An operator's console has a small tray that swings down level to hold a computer mouse and swings up to close the console's front. The pivot is the datum: two fixed pins of 7 mm diameter stand 3 mm inward from walls 215 mm apart. On each wall a second such pin stands 35 mm from the pivot, 80° above the level line that points into the console; these may serve as stops. All four pins are sleeves held to the walls by M5 screws, and go in from the tray's inside once it is in place. The front leans 30° from upright, its outer face 14 mm from the pivot's axis. Its opening is 216 mm wide and runs from 14 mm below to 172 mm above the foot of the perpendicular from the pivot. The tray turns by 60°. A cam lock above the opening holds it shut by a keeper, a separate angle that is welded inside the tray near its front edge. A hand may lean on its front edge with 50 N. Workshop use, 12 a year.

The tray's floor is also the console's front when shut, so floor and hinge cheeks are one folded U of 2 mm DC01, laser cut with its holes. It is 214 mm wide outside, which leaves 0.5 mm to each wall; the cheeks run on the pins.

The floor's outer face lies 14 mm below the pivot and so comes flush with the front after 60°. It reaches 171 mm forward, 1 mm short of the opening's top edge.

Each cheek has a 7.2 mm pivot hole and a curved slot on a 35 mm radius, 60° long between its end centres. The slot's ends meet the second pins and stop the tray level and shut, with no separate stay. With 50 N at the edge the stops carry 50 × 171/35 = 244 N. Even on one 2 mm cheek that is 17 MPa on the pin's width.

The cheeks rise to 83 mm above the pivot and keep the mouse from sliding off sideways. Tumbling takes off sharp edges before coating.

The model, in CadQuery:

```python
"""Mouse flap."""

import math
import cadquery as cq

SKIN = 2
BEND_R = 4
POD_LEAN = 30
FLAP_W, FLAP_L, FLAP_CHEEK = 214, 171, 105
PIVOT_IN = 14
FLAP_SWING = 90 - POD_LEAN
STOP_R = 35
STOP_ANGLE = 100
SLEEVE_D = 7


def sin(degrees):
    return math.sin(math.radians(degrees))


def cos(degrees):
    return math.cos(math.radians(degrees))


def polar(r, angle):
    return (r * cos(angle), r * sin(angle))


# The bent sheet: a channel, open at the top and at both ends
inside = (
    cq.Workplane("XY")
    .box(FLAP_W - 2 * SKIN, FLAP_L + 20, 100 + PIVOT_IN, centered=(True, False, False))
    .edges("|Y and <Z").fillet(BEND_R)
    .translate((0, -FLAP_L, SKIN - PIVOT_IN))
)
channel = (
    cq.Workplane("XY")
    .box(FLAP_W, FLAP_L + 20, 100 + PIVOT_IN, centered=(True, False, False))
    .edges("|Y and <Z").fillet(BEND_R + SKIN)
    .translate((0, -FLAP_L, -PIVOT_IN))
    .cut(inside)
)

# The side outline of the cheeks
apex = (-PIVOT_IN * cos(POD_LEAN) - FLAP_CHEEK * sin(POD_LEAN), -PIVOT_IN * sin(POD_LEAN) + FLAP_CHEEK * cos(POD_LEAN))
cheek = (
    cq.Workplane("YZ")
    .polyline([(10, -PIVOT_IN - 1), (10, 0), (16, 44), (-8, 50), apex, (-FLAP_L, -2), (-FLAP_L, -PIVOT_IN - 1)])
    .close()
    .extrude(FLAP_W, both=True)
    .edges("|X").filter(lambda e: e.Center().z > 40).fillet(4)
)

# The pivot hole, and the curved slot for the stop
pivot = cq.Workplane("YZ").circle(SLEEVE_D / 2 + 0.1).extrude(FLAP_W, both=True)
start = 180 - STOP_ANGLE
end = start + FLAP_SWING
r_in = STOP_R - SLEEVE_D / 2 - 0.1
r_out = STOP_R + SLEEVE_D / 2 + 0.1
slot = (
    cq.Workplane("YZ")
    .moveTo(*polar(r_in, start))
    .threePointArc(polar(r_in, (start + end) / 2), polar(r_in, end))
    .tangentArcPoint(polar(r_out, end), relative=False)
    .tangentArcPoint(polar(r_out, start), relative=False)
    .tangentArcPoint(polar(r_in, start), relative=False)
    .close()
    .extrude(FLAP_W, both=True)
)

result = channel.intersect(cheek).cut(pivot).cut(slot)
```
